The base carries a mantel clock: two columns with a glass pane between them. Sizes are from the middle of its top face.

- Columns, 20.5 wide x 27 deep, stand at 64.75 left and right. Each has two 2.2 pilot holes in its foot, 6.5 in front of and behind the middle, 21.5 deep, for 3 x 30 countersunk wood screws.
- The pane is 119 wide and 4 thick, on the centre line. Its sides stand in grooves in the columns, 4.5 wide and 6 deep, with 1 to spare at each side. Its lower edge stands 4 below the columns' feet, and the base carries its 145 g and the clock inside it.
- Four felt pads, 10 across, go underneath.
- The clock's weight lies about 88 above the table and 1.8 behind the middle; it must not tip on a 10 degree slope.
- A hand on top can add 100 N on one column.
- At most 175 x 50 in plan. Heated rooms, traditional furniture look, 20,000 a year.

Tipping sets the depth. Ten degrees at 88 high needs 15.5 mm, plus the 1.8 offset, so at least 17.3 behind the middle. A 41 deep board gives 20.5, with the pads at its very edge.

It is beech, routed, stained and lacquered, 159 long and 9.5 thick. The columns' outer faces come to 75, which leaves 4.5; the 5 mm rounded upper edge has dropped only 0.03 where it meets them.

The groove is 4.5 wide and 4 deep, so the glass stands on its floor with 5.5 of wood below. It is 125.5 long and stops with the cutter's round ends under the columns, out of sight. Its straight part is long enough that the pane's square corners clear those ends.

Four 3.4 holes are countersunk from below to sink the heads by 0.2. That leaves 20.7 of each screw in the column, which end grain needs.

CAD program (OpenSCAD, mm):

```openscad
// Base. The origin is in the middle of its underside, so its top face is at z = BASE_T.

$fn = 96;

BOARD_L = 159;
BOARD_W = 41;
BASE_T = 9.5;
EDGE_R = 5;
CORNER_R = 1.5;
COLUMN_W = 20.5;
COLUMN_X = 64.75;
PANE_T = 4;
PANE_ROOM = 1;
GROOVE_W = PANE_T + 0.5;
COLUMN_GROOVE = 6;  // depths
BOARD_GROOVE = 4;
PANE_W = 2 * (COLUMN_X - COLUMN_W / 2 + COLUMN_GROOVE - PANE_ROOM);
GROOVE_L = PANE_W + 2 * PANE_ROOM + GROOVE_W;
FIXING_Y = 6.5;  // two screws up into each column, so far in front of and behind its middle
FIXINGS = [[-COLUMN_X, -FIXING_Y], [-COLUMN_X, FIXING_Y], [COLUMN_X, FIXING_Y], [COLUMN_X, -FIXING_Y]];
SCREW_D = 3;
SCREW_SUNK = 0.2;
SCREW_CLEAR = 3.4;
SCREW_SINK = 2 * (SCREW_D + SCREW_SUNK);

eps = 0.01;

module outline() {
    translate([0, 0, -eps])
        linear_extrude(BASE_T + 2 * eps)
            hull()
                for (x = [-1, 1], y = [-1, 1])
                    translate([x * (BOARD_L / 2 - CORNER_R), y * (BOARD_W / 2 - CORNER_R)])
                        circle(r = CORNER_R);
}

// Upright section of the board, with its two top corners rounded
module section(width) {
    x = width / 2 - EDGE_R;
    z = BASE_T - EDGE_R;
    step = 360 / $fn;
    polygon([
        [-width / 2, 0],
        [width / 2, 0],
        for (a = [0 : step : 90]) [x + EDGE_R * cos(a), z + EDGE_R * sin(a)],
        for (a = [90 : step : 180]) [-x + EDGE_R * cos(a), z + EDGE_R * sin(a)]
    ]);
}

// The rounded top edges meet in mitres at the corners
module board() {
    intersection() {
        rotate([90, 0, 90])
            linear_extrude(BOARD_L + 2 * eps, center = true)
                section(BOARD_W);
        rotate([90, 0, 0])
            linear_extrude(BOARD_W + 2 * eps, center = true)
                section(BOARD_L);
        outline();
    }
}

module groove() {
    translate([0, 0, BASE_T - BOARD_GROOVE])
        linear_extrude(BOARD_GROOVE + eps)
            hull()
                for (x = [-1, 1])
                    translate([x * (GROOVE_L - GROOVE_W) / 2, 0])
                        circle(d = GROOVE_W);
}

// Screw hole with a 90 degree countersink in the underside
module fixing() {
    translate([0, 0, -eps]) {
        cylinder(d = SCREW_CLEAR, h = BASE_T + 2 * eps);
        cylinder(r1 = SCREW_SINK / 2 + eps, r2 = 0, h = SCREW_SINK / 2 + eps);
    }
}

module base() {
    difference() {
        board();
        groove();
        for (p = FIXINGS)
            translate(p)
                fixing();
    }
}

base();
```
